- Insulates one side of a wound stator tooth from its coil. Two serve each tooth, twelve teeth a motor: 240,000 a year.
- Iron, seen along the motor, with x outward from the axis and y across the tooth: the flank lies at y = 3 from x = 19.6 to 35.2. Inward it slopes out to a shoe at (18.6, 3.4). Outward it meets the flat yoke at x = 35.2, with a corner of R0.5.
- The next tooth's liner comes from the other side of the slot, whose middle plane lies at 15° to x.
- The stack is 54 mm long. Insulators carry its flank on past both ends, and the joint there must be lapped by at least 1.5 mm.
- Enamelled wire of 1.18 mm is wound over it under tension; 283 V, winding up to 115 °C, class 155.
- Every tenth of a millimetre is lost to copper.

Room for copper decides this one. A moulded liner nearly 58 mm long would need a much thicker wall to fill, so I use 0.25 mm PPSU film, which stands the heat and is tough enough for the wire's pull.

The film is formed hot over a ridge, both creases in one stroke, and trimmed in the same line. That gives three faces: a leg of 1.5 mm that runs down the shoe's slope and 0.4 past it, the whole 15.6 mm flank, and a leg of about 6 mm along the yoke that ends just short of the slot's middle, so the next liner has its place. The crease at the yoke follows the iron's R0.5 corner, or the coil would press the film into a hollow. At 57.6 mm long it laps each end insulator by 1.8. The coil holds it; there is nothing to fasten.

The part in CadQuery (millimetres):

```python
"""Slot liner. z = 0 is the middle of the stack."""

import math
import cadquery as cq

STACK_L = 54  # held within half a sheet by the count
TOOTH_W = 6
TOOTH_ROOT_R = 0.5
YOKE_AT = 35.2  # a segment lies along x: the yoke's flat inner face,
SHOE_AT, SHOE_TIP_AT, SHOE_W = 19.6, 18.6, 6.8  # and the shoe at the tooth's tip: narrow, so that little flux crosses the slot at peak current
LINER_T = 0.25
LINER_LAP = 1.8  # the liner runs so far past each end of the stack, and lies on the insulator
LINER_SHOE_L, LINER_YOKE_L = 1.5, 6.2  # its legs on the shoe and on the yoke, where it meets its neighbour
LINER_DRAFT = 35


def tan(degrees):
    return math.tan(math.radians(degrees))


def polar(radius, angle):
    return radius * math.cos(math.radians(angle)), radius * math.sin(math.radians(angle))


SHOE_A = math.degrees(math.atan2((SHOE_W - TOOTH_W) / 2, SHOE_AT - SHOE_TIP_AT))  # the shoe's slope
LINER_L = STACK_L + 2 * LINER_LAP


def liner_corners(inset=0):
    """The liner's face on the iron, or one so far inside: down the shoe, along the tooth, and along the yoke."""
    (run, rise), shoe = polar(LINER_SHOE_L, SHOE_A), polar(inset, 90 - SHOE_A)
    tooth, yoke, edge = TOOTH_W / 2 + inset, YOKE_AT - inset, TOOTH_W / 2 + LINER_YOKE_L - (LINER_T - inset) / tan(LINER_DRAFT)
    return [(SHOE_AT - run + shoe[0], TOOTH_W / 2 + rise + shoe[1]), (SHOE_AT + inset * tan(SHOE_A / 2), tooth), (yoke, tooth), (yoke, edge)]


liner = (
    cq.Workplane("XY")
    .workplane(offset=-LINER_L / 2)
    .polyline(liner_corners() + liner_corners(LINER_T)[::-1])
    .close()
    .extrude(LINER_L)
)
for inset in (0, LINER_T):
    at_shoe, at_yoke = [cq.selectors.NearestToPointSelector((x, y, 0)) for x, y in liner_corners(inset)[1:-1]]
    liner = liner.edges(at_shoe + at_yoke).fillet(TOOTH_ROOT_R - inset)

result = liner
```
